This part joins a humanoid robot's waist to the top of its lifting column. We build 100 a year.

Datum: column axis, z = 0 on the column's 200 mm square mounting plate.

- Mounting plate: M8 threads, 15 mm deep, at (±72, ±57). It has a 104 x 110 mm opening in the middle and is solid around that, out to 80 mm from the axis.
- Two upright plates stand on your part, undersides at z = 15. Each covers x = ±66 and y = 65 to 80, one in front and one behind. They have M8 threads, 17 mm deep, at (±41, ±72.5), open downward.
- A flat 8 x 1.4 mm lead comes up from a hole at (0, 44), below your part, and leaves upward at (0, -25).

Load: 28 kg above, and a 100 N m forward moment when the robot bows with loaded arms. The uprights are fitted before the assembly goes onto the column. Dry indoor use.

The uprights and the column plate fix the height at 15 mm; the shape between their screws is mine. I mill a 172 mm square from 7075 plate, with 11 mm corner bevels.

The forward moment acts between uprights 145 mm apart: 100 / 0.145 = 690 N, or 345 N on each of two screws. That is little for M8.

The two screw sets face opposite ways. The uprights are held from below, with heads in 9 mm recesses so that they clear the mounting plate. The column screws go in from above, in 8.5 mm recesses. These end 0.75 mm short of the uprights, so a key reaches them after the uprights are on.

The opening is 80 mm wide and runs from y = -40 to 54. It is longer at the back, to keep the lead's hole at y = 44 in sight.

The outline, the opening and the lower recesses are cut from below. From above, only four holes remain.

The part in FreeCAD (millimetres):

```python
"""Pedestal base. Heights here are 25 mm more than in the brief: the underside, on the mounting plate, is at z = 25."""

import FreeCAD as App
import Part
from FreeCAD import Vector

Z = Vector(0, 0, 1)
SCREW = {8: {"clear": 9, "bore": 14.5}}


def counterbore(shape, places, m, depth, above, z=Z):
    """For cap screws whose heads bear at the places; the recess rises by above."""
    s = SCREW[m]
    for p in places:
        shape = shape.cut(Part.makeCylinder(s["bore"] / 2, above, p, z))
        shape = shape.cut(Part.makeCylinder(s["clear"] / 2, depth, p, z * -1))
    return shape


CORNERS = [(sx, sy) for sx in (1, -1) for sy in (1, -1)]


def bevelled(h, c, z):
    b = h - c
    corners = [(h, b), (b, h), (-b, h), (-h, b), (-h, -b), (-b, -h), (b, -h), (h, -b)]
    points = [Vector(x, y, z) for x, y in corners]
    return Part.Face(Part.makePolygon(points + points[:1]))


PEDESTAL = 40
CHEEK_OUT = 65
PLATE_OUT = 80
BASE_SCREWS = [Vector(sx * 72, sy * 57, PEDESTAL - 8.5) for sx, sy in CORNERS]
FOOT_SCREWS = [Vector(sx * 41, sy * (CHEEK_OUT + PLATE_OUT) / 2, PEDESTAL - 6) for sx, sy in CORNERS]

base = bevelled(86, 11, 25).extrude(Z * 15)

window = Part.makeBox(80, 94, 15, Vector(-40, -40, 25))
upright = [e for e in window.Edges if e.BoundBox.ZLength > 14]
base = base.cut(window.makeFillet(20, upright))

base = counterbore(base, BASE_SCREWS, 8, 6.5, 8.5)
base = counterbore(base, FOOT_SCREWS, 8, 6, 9, Z * -1)

result = base.removeSplitter()
Part.show(result)
```
